A geared motor points downward and has to turn a steering shaft below it. Please design the piece that joins them.

Take the motor's output face as datum. The output is 35 mm across, stands 2 mm out of the case, and has six M3 threads on a 27 mm circle. The shaft's end is 12 mm across and begins 2 mm below the output face. It carries a 4 x 4 x 16 mm parallel key that stands 1.5 mm out of the shaft, between 4 and 20 mm below the face.

The joint turns endlessly in both directions with up to 7 N m. It must not creep along the shaft. A hex key can reach it from the side, 15 mm below the face, through any of four evenly spaced windows; as assembled, the shaft's key points midway between two of them. The opening around it is 40 mm wide, and the next part begins 25 mm below the face. We need 600 a year.

The 12 mm bore and the recess that centres on the output must run true to each other, so this is a turned piece. I use C45 because the key presses on a small area: 7,000/6 = 1,167 N over 12 x 1.5 mm is 65 MPa.

The flange is 38 mm across, 1 mm clear of the opening all round. It is 5 mm thick, and a 1 mm lip fits over the 35 mm output without touching the case.

The hub is 20.5 mm across. That leaves 0.5 mm beside the M3 heads and 2.4 mm of wall behind the broached keyway. Reaching 22 mm below the output face, the hub covers the whole key and stops 3 mm above the next part.

An M4 set screw, 15 mm down, holds the coupling along the shaft. It is turned 45 degrees on from a quarter turn past the keyway, in line with a window and clear of the keyway.

The model, in CadQuery:

```python
"""Coupling. Hangs from the actuator's output face at z = 0."""

import cadquery as cq

LEAD_IN = 0.5  # chamfer of seats and spigots
PILOT_PLAY = 0.04
ACT_OUT_D = 35
ACT_OUT_PCD = 27
SHAFT_END_D = 12
COUPLING_D, COUPLING_FLANGE, COUPLING_LIP, COUPLING_HUB_D, COUPLING_L, COUPLING_SCREW_AT = 38, 5, 1, 20.5, 22, 15
SET_SCREW_TURN = 45  # brings the set screw in line with a window for the hex key
KEY_W = 4
KEY_HUB = 1.8
CLEAR = {2.5: 2.7, 3: 3.4, 4: 4.5, 5: 5.5}

hub, pilot, inside, c = COUPLING_HUB_D / 2, (ACT_OUT_D + PILOT_PLAY) / 2, SHAFT_END_D / 2, LEAD_IN

body = (
    cq.Workplane("XZ")
    .polyline([(inside, 0), (inside, c - COUPLING_L), (inside + c, -COUPLING_L), (hub - c, -COUPLING_L), (hub, c - COUPLING_L), (hub, -COUPLING_FLANGE),
               (COUPLING_D / 2, -COUPLING_FLANGE), (COUPLING_D / 2, COUPLING_LIP), (pilot, COUPLING_LIP), (pilot, 0)])
    .close()
    .revolve(360, (0, 0, 0), (0, 1, 0))
)
keyway = cq.Workplane("XY", origin=(0, 0, -COUPLING_L)).box(inside + KEY_HUB, KEY_W, COUPLING_L, centered=(False, True, False))
output_screws = cq.Workplane("XY").polarArray(ACT_OUT_PCD / 2, 0, 360, 6).circle(CLEAR[3] / 2).extrude(-COUPLING_FLANGE)
set_screw = (
    cq.Workplane("XZ", origin=(0, 0, -COUPLING_SCREW_AT))
    .circle(4 / 2)  # M4 set screw
    .extrude(-hub)
    .rotate((0, 0, 0), (0, 0, 1), SET_SCREW_TURN)
)

result = body.cut(keyway).cut(output_screws).cut(set_screw)
```
